The floor of a four-wheeled soccer robot carries everything else. Datum: robot centre, plate underside; y points rearwards, mm.
- Screws enter from below, nothing protruding. M3: (±22, ±8), (±7, 74.9), (±43.3, −39.3); M2: (±46.2, −66.4); M4: (±81.8, 5.7), (0, 82).
- Wheel drives 55° and 135° from ahead, both sides: two M3 each at radius 67, offset along the rim 23.5 towards the robot's side and 1 away from it. Wheels, 52 across, and their gears start at radius 71.3. The axles are 19 up; the gears are 32 across, and the wheels' discs, 46 across inside the rollers, start at radius 74. The rollers are round, 11 across, and centred on radius 80.
- Feet stand at x ±(40 to 48.7), forward to y −75.5. Between them a blade, ±39.7 wide, moves ahead of y −58; its buffers stand at x ±37, forward to y −55.8.
- A guard, 36 x 39.4, rises through the centre; its M2 screws hold at (±12, ±23).
- A spring, 8.5 wide, dips in from y 26 to 57.
- Side cover: 2.5 holes, radius 83.7, at 79° and 107.5° from ahead, both sides.
- 750 N rearwards at (0, 74.9), 22 up.
- Radius 90 at most; 12 a year.

Everything here is a flat outline with holes, so at twelve a year it is laser-cut from 6061-T6 sheet, then drilled, tapped and countersunk from below.

The sheet is 3 mm thick. An M4 countersunk head sinks 2.3 mm, so it still lies flush with metal above it.

The disc has a radius of 88. Four bays, 55 wide, cut it back to radius 70.8, half a millimetre inside the gears. The front ends at y −56, and two horns run on to y −71.5 under the feet, leaving 80.6 between them for the blade. Each horn fills a corner of its front bay. The wheel still passes: at the plate's top, 16 below the axle, its disc is only 33 wide, and clears the horn by 1.9 mm. The rollers make it 41 wide there, but only at radius 80; their round flanks clear the horn by 2.6 mm.

A window of 36.4 x 40.6 lets the guard through, and a slot 9 wide takes the spring.

The 750 N acts 20.5 above mid-thickness, which makes 15,400 N mm. The narrowest width between the rear bays is 61 mm. If the plate took the whole moment there, it would see about 170 MPa, against a yield of about 275.

CAD program (FreeCAD, mm):

```python
"""Base plate."""

import math
import FreeCAD as App
import Part
from FreeCAD import Vector

CLEAR = {2: 2.2, 2.5: 2.7, 3: 3.2, 4: 4.3}
SINK = 2.24  # ISO 10642 head over thread diameter
DECK_R = 88
DECK_T = 3
POST_D, POST_R, POST_M = 8, 82, 4
POST_ANGLES = (94, -94, 180)  # from straight ahead
MOUTH_HALF, MOUTH_BACK = 40.3, -56
HORN_X, HORN_FRONT = 49.2, -71.5
WHEEL_BAY_R, WHEEL_BAY_W = 70.8, 55
COVER_HOLE_D, COVER_HOLE_R, COVER_HOLE_ANGLES = 2.5, 83.7, (79, 107.5, -79, -107.5)
COIL_WINDOW_HALF, SPRING_SLOT_HALF = 18.2, 4.5
DRIVES = [("front left", 55, 1, -2.5), ("rear left", 135, -1, 11), ("rear right", -135, 1, 0), ("front right", -55, -1, 9)]
MOUNT_R = 64
MOUNT_T = 6
MOUNT_SCREWS = (-1, 23.5)
FOOT_SCREWS = [(2, 46.2, -66.4), (3, 43.3, -39.3)]  # thread, x, y
WALL_FRONT = -26
WALL_REAR = 20
WALL_T = 6
WALL_HALF = 25
CHEEK_X = WALL_HALF - WALL_T / 2
CHEEK_SCREWS_Y = (-8, 8)
COIL_BAY = WALL_REAR - WALL_FRONT - WALL_T
WALL_END = WALL_REAR + WALL_T
REST_SCREW_X = 7
REST_FRONT = POST_R - POST_D / 2 - 0.1 - WALL_T  # front of the block that takes the 750 N; it backs onto the rear post
SLAB_WINDOW = (9.5, 25.5, 57)
GUARD_SCREW_X = 12


def polar(r, angle, about=(0, 0)):
    return (about[0] + r * math.cos(math.radians(angle)), about[1] + r * math.sin(math.radians(angle)))


def plan(angle, r, along=0):
    """The place at radius r and so far along the rim, at an angle from straight ahead."""
    return polar(along, angle, polar(r, angle - 90))


def span(x0, x1, y0, y1, radius=0):
    box = Part.makeBox(abs(x1 - x0), abs(y1 - y0), DECK_T, Vector(min(x0, x1), min(y0, y1), 0))
    if radius:
        box = box.makeFillet(radius, [e for e in box.Edges if e.BoundBox.ZLength > DECK_T / 2])
    return box


def bore(d, depth, place):
    return Part.makeCylinder(d / 2, depth, Vector(*place, 0))


def countersunk(shape, m, depth, place):
    """Cut a screw hole with its countersink in the underside."""
    top, d = SINK * m / 2, CLEAR[m]
    sink = Part.makeCone(top, d / 2, top - d / 2, Vector(*place, 0))
    return shape.cut(bore(d, depth, place)).cut(sink)


POSTS = [plan(a, POST_R) for a in POST_ANGLES]
MOUNT_HOLES = [plan(a, MOUNT_R + MOUNT_T / 2, hand * t) for _, a, hand, _ in DRIVES for t in MOUNT_SCREWS]
BASE_HOLES = [  # thread, place, screw length
    *((3, p, 10) for p in MOUNT_HOLES),
    *((3, (s * CHEEK_X, y), 10) for y in CHEEK_SCREWS_Y for s in (1, -1)),
    *((3, (s * REST_SCREW_X, REST_FRONT + WALL_T / 2), 10) for s in (1, -1)),
    *((m, (s * x, y), 8 if m == 2 else 10) for m, x, y in FOOT_SCREWS for s in (1, -1)),
    *((POST_M, p, 10) for p in POSTS),
]
COVER_HOLES = [plan(a, COVER_HOLE_R) for a in COVER_HOLE_ANGLES]
GUARD_SCREWS = [(s * GUARD_SCREW_X, y + WALL_T / 2) for y in (WALL_FRONT, WALL_REAR) for s in (1, -1)]


def base_plate_blank():
    plate = Part.makeCylinder(DECK_R, DECK_T)
    for _, angle, _, _ in DRIVES:
        bay = span(-WHEEL_BAY_W / 2, WHEEL_BAY_W / 2, -DECK_R, 0)
        bay = bay.rotated(Vector(0, 0, 0), Vector(0, 0, 1), angle)
        plate = plate.cut(bay.translated(Vector(*plan(angle, WHEEL_BAY_R), 0)))
    plate = plate.cut(span(-DECK_R, DECK_R, -DECK_R, MOUTH_BACK))
    for s in (1, -1):
        plate = plate.fuse(span(s * MOUTH_HALF, s * HORN_X, HORN_FRONT, WALL_FRONT))  # horns under the foot blocks
    plate = plate.removeSplitter()
    plate = plate.cut(span(-COIL_WINDOW_HALF, COIL_WINDOW_HALF, WALL_REAR - COIL_BAY - 0.3, WALL_REAR + 0.3))
    return plate.cut(span(-SPRING_SLOT_HALF, SPRING_SLOT_HALF, WALL_END, SLAB_WINDOW[2] + 1, 1))


part = base_plate_blank()
for m, place, _ in BASE_HOLES:
    part = countersunk(part, m, DECK_T, place)
for place in COVER_HOLES:
    part = part.cut(bore(COVER_HOLE_D, DECK_T, place))
for place in GUARD_SCREWS:
    part = part.cut(bore(2, DECK_T, place))

result = part.removeSplitter()
Part.show(result)
```
